The tank head of a cleaning robot tilts up by 65 degrees on two rear towers. This bracket joins its right side to the right tower.

- Datum: the hinge axis at the tower's outer face. The pivot is an 8 mm shoulder screw, with a flanged bush of 1 mm wall.
- Tank floor: 18 above the axis, with M8 inserts 23 outboard and 38, 62 and 86 ahead. The moulded tank's shrinkage moves them by up to 1.9 in or out.
- Latch: an M16 x 1.5 plunger, 50 ahead and 16 below.
- Gas spring, 300 N: M6 pin 54 ahead and 48 below, on the outboard side.
- End stop: an 8 mm screw in the tower, 25.4 ahead and 11.8 below. A careless push on the open head puts 1,600 N on it.
- 400 a year.

An angle of 6 mm S235 does it, laser-cut with one bend. The upright leaf runs 1.25 mm off the tower, on the bush's flange, and the foot turns outward under the tank floor.

The foot's three holes are slots of 12 x 9. An M8 screw moves 2 mm each way in them, which covers the 1.9, so the leaf is set to the tower and not to the tank.

The leaf has a 10 mm hole for the bush, the M16 thread for the latch, and an extension downward for the spring's M6 thread. The stop screw runs in a curved slot, 8.8 wide, at 28 mm radius about the hinge. About 7 mm of metal stays behind its end: 1,600 N shears 2 x 7 x 6 mm at 19 MPa. Bush seat and threads are finished in one jig after bending, the slots are milled, and the piece is powder coated.

The model, in CadQuery:

```python
"""Head lug right, drawn where it stands in the robot: x = 0 is the robot's middle, y = 0 its drive axle, z = 0 the floor.
The brief's datum lies at (-168, 150, 776); ahead is -y, outboard is -x and up is +z."""

import math
import cadquery as cq

CLEARANCE = {3: 3.4, 4: 4.5, 5: 5.5, 6: 6.6, 8: 9, 12: 12.5}
SHOULDER_D = 8
SHOULDER_M = 6
END_PLAY = 0.25
HEAD_UNDER = [(-480, 878), (-300, 878, 25), (-262, 721, 25), (-47, 721, 20), (20, 794, 15), (300, 794)]  # y, z
PLATE_T = 6
PLATE_BEND = 8  # inside radius
TOWER_X = 162
HEAD_HINGE, HEAD_OPEN = (150, 776), 65  # y, z
STRUT_TOP = (96, 728)
HEAD_STOP_R, HEAD_STOP_ANGLE = 28, 205  # a screw in each tower runs in a slot of its lug
LATCH_AT = (100, 760)
LATCH_D = 16
LUG_FOOT, LUG_SCREW_X, LUG_SCREW_Y = (54, 122), 191, (64, 88, 112)
LUG_TRAVEL = 3  # the lugs' screws stand in slots, and the lugs are set to the towers' width, for the tank's shrinkage

HEAD_FLOOR = HEAD_UNDER[-1][1]
LUG_X = TOWER_X + PLATE_T + END_PLAY + 1
LUG_SCREW_D = 8

(y, z), (front, rear), (strut_y, strut_z) = HEAD_HINGE, LUG_FOOT, STRUT_TOP
knee = HEAD_FLOOR - PLATE_T - PLATE_BEND


def around_hinge(radius, angle):
    """A point (y, z) at that radius and angle about the head's hinge."""
    a = math.radians(angle)
    return (y + radius * math.cos(a), z + radius * math.sin(a))


# The upright plate, with corners (y, z) or (y, z, radius)
lower = [(strut_y - 9, strut_z - 12, 10), (strut_y + 9, strut_z - 12, 10), (strut_y + 24, 736, 10)]
outline = [
    (front, knee),
    (front, 760, 8),
    *lower,
    (y + 12, 736, 14),
    (y + 14, z + 13, 12),
    (y - 17, z + 13, 4),
    (y - 22, knee - 4, 3),
    (rear, knee - 4, 2),
    (rear, knee),
]
side_plane = cq.Workplane("YZ", origin=(-LUG_X - PLATE_T, 0, 0))
plate = side_plane.polyline([c[:2] for c in outline]).close().extrude(PLATE_T)
for corner in outline:
    if len(corner) > 2:
        middle = (-LUG_X - PLATE_T / 2, *corner[:2])
        plate = plate.edges(cq.selectors.NearestToPointSelector(middle)).fillet(corner[2])

# Holes for the hinge, the latch and the gas spring
for at, d in [(HEAD_HINGE, SHOULDER_D + 2), (LATCH_AT, LATCH_D), (STRUT_TOP, SHOULDER_M)]:
    plate = plate.cut(side_plane.moveTo(*at).circle(d / 2).extrude(PLATE_T))

# The stop's slot
stop_start, stop_end = HEAD_STOP_ANGLE - 2, HEAD_STOP_ANGLE + HEAD_OPEN - 0.8
stop_middle = (stop_start + stop_end) / 2
stop_inner = HEAD_STOP_R - (SHOULDER_D + 0.8) / 2
stop_outer = HEAD_STOP_R + (SHOULDER_D + 0.8) / 2
stop_slot = (
    side_plane.moveTo(*around_hinge(stop_outer, stop_start))
    .threePointArc(around_hinge(stop_outer, stop_middle), around_hinge(stop_outer, stop_end))
    .tangentArcPoint(around_hinge(stop_inner, stop_end), relative=False)
    .threePointArc(around_hinge(stop_inner, stop_middle), around_hinge(stop_inner, stop_start))
    .tangentArcPoint(around_hinge(stop_outer, stop_start), relative=False)
    .close()
    .extrude(PLATE_T)
)
plate = plate.cut(stop_slot)

# The bend and the foot under the head's floor
bend_outer = PLATE_BEND + PLATE_T
bend_x = -LUG_X - bend_outer
diagonal = math.sqrt(0.5)
foot = (
    cq.Workplane("XZ", origin=(0, rear, 0))
    .moveTo(-LUG_X, knee)
    .threePointArc((bend_x + bend_outer * diagonal, knee + bend_outer * diagonal), (bend_x, HEAD_FLOOR))
    .lineTo(-204, HEAD_FLOOR)
    .lineTo(-204, HEAD_FLOOR - PLATE_T)
    .lineTo(bend_x, HEAD_FLOOR - PLATE_T)
    .threePointArc((bend_x + PLATE_BEND * diagonal, knee + PLATE_BEND * diagonal), (-LUG_X - PLATE_T, knee))
    .close()
    .extrude(rear - front)
)

screw_slots = (
    cq.Workplane("XY", origin=(0, 0, HEAD_FLOOR - PLATE_T - 0.5))
    .pushPoints([(-LUG_SCREW_X, screw_y) for screw_y in LUG_SCREW_Y])
    .slot2D(LUG_TRAVEL + CLEARANCE[LUG_SCREW_D], CLEARANCE[LUG_SCREW_D])
    .extrude(PLATE_T + 1)
)

result = plate.union(foot).cut(screw_slots)
```
